A driven wheel hangs on a plate that swings beside a vehicle's frame. This shaft is fixed to the plate and turns in the frame, through 14 degrees.

Distances run inward from the plate's inner face, along the axis.
- Plate: 10 mm thick, with a 16 mm hole and four 5.5 mm holes on a 31 mm circle.
- Two plain bushes, 20 mm bore and 16.5 mm long, with 30 mm flanges. The outer one's flange faces the plate at 20.5 mm; the inner one's faces away, at 213.5 mm.
- On that inner flange follow a 1 mm shim, two disc springs of 20.4 mm bore, 4.1 mm high together, and a self-locking M20 x 1 nut, 9 mm high.
- Moment: 41 N m at the plate standing, 47 N m in the outer bush, both doubled over a bump.
- Keep it light. 40 a year.

The worst moment is 94 N m at the outer bush. On a 20 mm solid shaft that is 120 MPa, comfortable for C45 but high for aluminium that also has to run in a bush. I turn it from bar and grind the running length to 19.94 mm.

Toward the inner bush the moment fades, so I bore the last 115 mm to 15 mm, which saves 0.16 kg.

At the plate, a 16 mm spigot centres and a 40 mm flange, 10 mm thick, takes four M5 threads. Tightened to about 6.5 kN each, the screws keep the joint shut up to 26 kN x 20/4 mm = 130 N m, above the 82 N m of a bump. A 25 mm collar behind the flange runs against the outer bush.

The thread's relief, 18.5 mm across, starts 2 mm beyond the inner flange, between the bores of the two disc springs, so the shaft centres both. The thread runs 2 mm past the nut, for its locking insert to grip.

CAD program (build123d, mm):

```python
"""Pivot shaft. z = 0 is the plate's inner face, and z runs outward, so distances inward are negative."""

import math
from build123d import *

FIT = 0.06  # play of a slip or running fit, off the shaft
LEAD = 0.5  # lead-in chamfer
M5 = 5
DECK = 750
EDGE = DECK / 2
SEAM = DECK / 4
TAB = 15
BAR = 20
INNER = SEAM + TAB / 2
CARRIER_Y = 397
CARRIER_T = 10
PIVOT_D, PIVOT_COLLAR, PIVOT_SPIGOT = 20, 25, 16
PIVOT_FLANGE, PIVOT_FLANGE_T, PIVOT_PCD = 40, 10, 31  # four screws hold the carrier plate on it
PIVOT_BORE, PIVOT_BORE_L = 15, 115  # the shaft's inner half is hollow
PIVOT_BUSH = (PIVOT_D, 23, 16.5, 30, 1.5)  # sold oversize for an H7 seat
COLLAR_L = CARRIER_Y - EDGE - PIVOT_BUSH[4]
PIVOT_SPAN = CARRIER_Y - (INNER - BAR / 2 - PIVOT_BUSH[4])  # from the plate to the inner bush's flange
SHIM_T = 1
DISC_T = 1
DISC_H = 2.05
LOCK_NUT_H = 9
PAST_NUT = 2
PIVOT_THREAD = PIVOT_SPAN + SHIM_T + DISC_T  # the thread's relief lies between the bores of the two disc springs, so the shaft centres both
PIVOT_L = PIVOT_SPAN + SHIM_T + round(2 * DISC_H) + LOCK_NUT_H + PAST_NUT
RELIEF_D = 18.5
RELIEF_W = 2


def on_circle(diameter, count, start=0):
    return [turned((diameter / 2, 0), start + 360 * k / count) for k in range(count)]


def turned(point, degrees):
    c, s = math.cos(math.radians(degrees)), math.sin(math.radians(degrees))
    return (point[0] * c - point[1] * s, point[0] * s + point[1] * c)


def half_section(*points):
    """The (radius, z) outline of a round piece."""
    with BuildSketch(Plane.XZ) as section:
        Polygon(*points, align=None)
    return section.sketch


def stepped(*steps):
    """Outline of a shaft's end, from the tip inward. Each step is (diameter, z of its outer end, z of its inner end), and starts with a lead-in."""
    points = []
    for diameter, start, end in steps:
        points += [(diameter / 2 - LEAD, start), (diameter / 2, start + math.copysign(LEAD, end - start)), (diameter / 2, end)]
    return points


def groove(diameter, start, width, outside):
    with BuildPart() as ring:
        revolve(half_section((diameter / 2, start), (outside / 2, start), (outside / 2, start + width), (diameter / 2, start + width)), Axis.Z)
    return ring.part


PIVOT_SCREWS = on_circle(PIVOT_PCD, 4, 45)
PIVOT_NOSE = CARRIER_T - LEAD
PIVOT_FRONT = stepped((PIVOT_SPIGOT - FIT, PIVOT_NOSE, 0), (PIVOT_FLANGE, 0, -PIVOT_FLANGE_T))
PIVOT_BACK = stepped((PIVOT_D - FIT, -PIVOT_L, -COLLAR_L), (PIVOT_COLLAR, -COLLAR_L, -PIVOT_FLANGE_T))  # its end is threaded M20 x 1
PIVOT_HOLLOW = [(PIVOT_BORE / 2, -PIVOT_L), (PIVOT_BORE / 2, PIVOT_BORE_L - 0.3 * PIVOT_BORE - PIVOT_L), (0, PIVOT_BORE_L - PIVOT_L)]

with BuildPart() as shaft:
    revolve(half_section((0, PIVOT_NOSE), *PIVOT_FRONT, *reversed(PIVOT_BACK), *PIVOT_HOLLOW), Axis.Z)
    add(groove(RELIEF_D, -PIVOT_THREAD - RELIEF_W, RELIEF_W, PIVOT_COLLAR), mode=Mode.SUBTRACT)
    with Locations(*PIVOT_SCREWS):
        Hole(M5 / 2)

result = shaft.part
```
